Joins a cable-carrying arm to the side of a robot's main link, so that it can be taken off for service.

- Link: vertical side wall 8 thick, flat for 48 above and below the link's middle. Four M6 threads, 82 apart along the link and 50 apart in height, centred 10 below that middle.
- Arm: 60 x 60 x 3 mild steel tube, welded on square, on the same centre.
- Cables run from the arm into the link through a 50 hole in the wall. One rubber grommet lines that hole and this part together.
- Load: chain and cables, 60 N at 275 from the wall, three times that when the lift accelerates hardest.
- Screws must be reached with the arm in place.
- 150 a year.

The hardest jerk gives 180 N x 0.275 m = 50 Nm. The upper screws sit 63 above the plate's lower edge, so each takes about 50 / 0.063 / 2 = 400 N, which is little for an M6.

A flat plate of S235, laser-cut, welds to the arm. It is 100 x 76 and 6 thick. The height is set by the link: the plate's lower edge comes just to the end of the flat, 48 below the link's middle.

The four 6.6 holes lie beside the arm, 11 mm from its walls, so a key reaches the 10 mm heads past the seam. The 50 hole in the middle continues the link's, and fits inside the arm's 54 mm bore.

The model, in CadQuery:

```python
"""Arm flange. It lies on the link's wall at z = 0, with x along the link and y up; the origin is the arm's centre, 10 below the link's middle."""

import cadquery as cq

CLEAR = {3: 3.4, 4: 4.5, 5: 5.5, 6: 6.6, 8: 9, 10: 11, 12: 13.5, 16: 17.5}

CABLE_WAY = 50
W, H, T = 100, 76, 6
SCREWS = (82, 50)

result = (
    cq.Workplane("XY")
    .rect(W, H)
    .extrude(T)
    .edges("|Z")
    .fillet(5)
    .faces(">Z")
    .workplane(origin=(0, 0, T))
    .rarray(*SCREWS, 2, 2)
    .hole(CLEAR[6])
    .faces(">Z")
    .workplane(origin=(0, 0, T))
    .hole(CABLE_WAY)
)
```
